- Adapts a 19 x 19 mm camera to a bay 20 mm wide between two upright plates, each 2 mm thick, in a quadcopter's nose.
- Datum: the tilt axis, through M2 threads in the camera's sides. M2 screws pass through 2.2 mm holes in the plates, then through this part.
- The camera slides in from the front; its lead leaves at the back.
- Tilt is set by finger from 0 to 40° and must hold while the screws are tightened to 0.15 N m. Once tight, it must not slip.
- Each plate has an arc slot 3.6 mm wide at 8 mm radius behind the axis, whose ends are to stop the tilt. Its centre line runs from 1.4° to 38.6° below the level of the axis.
- The screws should stay with the frame when the camera is out.
- The floor is 16.5 mm below the axis and the roof 13.5 mm above.
- 2,000 a year.

Only 0.5 mm is free on each side of the camera, so this is a thin soft sleeve, open at both ends. TPU grips, bends and survives knocks. Cheeks of 0.45 mm are too thin to print soundly, and 2,000 a year can carry a mould. They are thin for moulding too, so they are kept to 15 mm long.

With the camera in, the cheeks clear the plates by 0.05 mm until the screws clamp them as friction pads. The upper and lower walls, 1.2 mm thick in front and 1.3 mm at the back, are 20.2 mm wide, so the plates squeeze each end by 0.1 mm. That light drag holds the angle while it is set.

A 3.2 mm peg on each cheek, 8 mm behind the axis, runs in the arc slot and stops the tilt. It stands 1.7 mm into the 2 mm plate and is bored 1.6 mm to avoid a thick lump.

The pocket starts at 19 mm with a lead-in and narrows by 0.5° a side, which releases the core and grips the camera's back. Screw holes of 1.8 mm hold the M2 screws captive.

CAD program (FreeCAD, mm):

```python
"""Camera mount. A soft sleeve, open at both ends, that fills the bay round a 19 x 19 micro camera; its cheeks are the tilt's friction pads.
Its origin lies on the tilt axis."""

from math import radians, sqrt, tan
import FreeCAD as App
import Part
from FreeCAD import Vector

CROSS = 20
CORNER_R = 3
TIP_R = 1
CAMERA = 19  # 19 x 19 micro camera
MOUNT_CHEEK, MOUNT_WALL, MOUNT_DRAFT = 0.45, 1.2, 0.5  # the cheeks run free between camera and plates until the tilt screws clamp them
MOUNT_SQUEEZE = 0.1  # the plates press on the ends of the upper and lower walls, which hold the tilt while it is set
MOUNT_FRONT, MOUNT_BACK = 2.5, 11  # the sleeve lies behind the axis
MOUNT_EAR, MOUNT_EAR_H, MOUNT_EAR_ROOT = 4, 8, 16  # its cheeks reach past the axis
MOUNT_R, MOUNT_LEAD, MOUNT_LEAD_ANGLE, PEG_LEAD = 0.5, 0.15, 15, 0.3
MOUNT_HOLE = 1.8  # tight, so that the screws stay captive
PEG_R = 8
PEG_D = 3.2
PEG_BORE = 1.6
PEG_L = 1.6
MOUNT_W, MOUNT_H = CROSS + 2 * MOUNT_SQUEEZE, CAMERA + 2 * MOUNT_WALL
X = Vector(1, 0, 0)


def slope(angle):
    return tan(radians(angle))


def flipped(corners):
    """The same corners on the other side of the y axis, in running order."""
    return [(y, -z, r) for y, z, r in reversed(corners)]


def prism(points, direction):
    """A solid over the polygon through points."""
    return Part.Face(Part.makePolygon(points + points[:1])).extrude(direction)


def outline(half):
    """The mount's side view, half of it given as corners (y, z, radius), over its full width."""
    solid = prism([Vector(-MOUNT_W / 2, y, z) for y, z, r in half + flipped(half)], X * MOUNT_W)
    for y, z, r in half:
        if r:
            corners = [Vector(0, y, z), Vector(0, y, -z)]
            edges = [e for e in solid.Edges if any(e.CenterOfMass.distanceToPoint(c) < 0.01 for c in corners)]
            solid = solid.makeFillet(r, edges)
    return solid


def cheek_recesses():
    """The mount's cheeks lie back from its walls' ends and follow the pocket's draft, so that they are evenly thick."""
    front = CAMERA / 2 + MOUNT_CHEEK
    back = front - (MOUNT_EAR + MOUNT_BACK) * slope(MOUNT_DRAFT)
    points = [(front, -MOUNT_EAR), (MOUNT_W / 2, -MOUNT_EAR), (MOUNT_W / 2, MOUNT_BACK), (back, MOUNT_BACK)]
    recess = prism([Vector(x, y, -CAMERA / 2) for x, y in points], Vector(0, 0, CAMERA))
    return [recess, recess.mirror(Vector(0, 0, 0), X)]


def rounded_square(size, r, y):
    """A wire across the y axis."""
    side = size / 2
    flat = side - r
    middle = flat + r / sqrt(2)
    edges = []
    for angle in (0, 90, 180, 270):
        turn = App.Rotation(Vector(0, -1, 0), angle)
        a, b, c, d = [turn.multVec(Vector(x, y, z)) for x, z in [(side, -flat), (side, flat), (middle, middle), (flat, side)]]
        edges += [Part.LineSegment(a, b).toShape(), Part.Arc(b, c, d).toShape()]
    return Part.Wire(edges)


front = MOUNT_H / 2 - (MOUNT_BACK - MOUNT_FRONT) * slope(MOUNT_DRAFT)
half = [(MOUNT_BACK, MOUNT_H / 2, 0), (MOUNT_FRONT, front, 0), (MOUNT_FRONT, MOUNT_EAR_ROOT / 2, TIP_R), (-MOUNT_EAR, MOUNT_EAR_H / 2, CORNER_R)]
mount = outline(half)
for recess in cheek_recesses():
    mount = mount.cut(recess)

pegs = Part.makeCylinder(PEG_D / 2, MOUNT_W + 2 * PEG_L, Vector(-MOUNT_W / 2 - PEG_L, PEG_R, 0), X)
pegs = pegs.makeChamfer(PEG_LEAD, [e for e in pegs.Edges if isinstance(e.Curve, Part.Circle)])
for x in (-MOUNT_W / 2 - PEG_L, MOUNT_W / 2):
    pegs = pegs.cut(Part.makeCylinder(PEG_BORE / 2, PEG_L, Vector(x, PEG_R, 0), X))
mount = mount.fuse(pegs).removeSplitter()

# the pocket narrows, and grips the camera's back
draft = (MOUNT_EAR + MOUNT_BACK) * slope(MOUNT_DRAFT)
pocket = Part.makeLoft([
    rounded_square(CAMERA, MOUNT_R, -MOUNT_EAR),
    rounded_square(CAMERA - 2 * draft, MOUNT_R - draft, MOUNT_BACK),
], True, True)
mount = mount.cut(pocket)

# lead-in
x, z = CAMERA / 2 + MOUNT_LEAD, CAMERA / 2
draft = MOUNT_EAR * slope(MOUNT_LEAD_ANGLE)
lead_in = Part.makeWedge(-x, -MOUNT_EAR, -z, -z + draft, -x + draft, x, 0, z, z - draft, x - draft)
mount = mount.cut(lead_in)

mount = mount.cut(Part.makeCylinder(MOUNT_HOLE / 2, 2 * MOUNT_W, Vector(-MOUNT_W, 0, 0), X))

result = mount.removeSplitter()
Part.show(result)
```
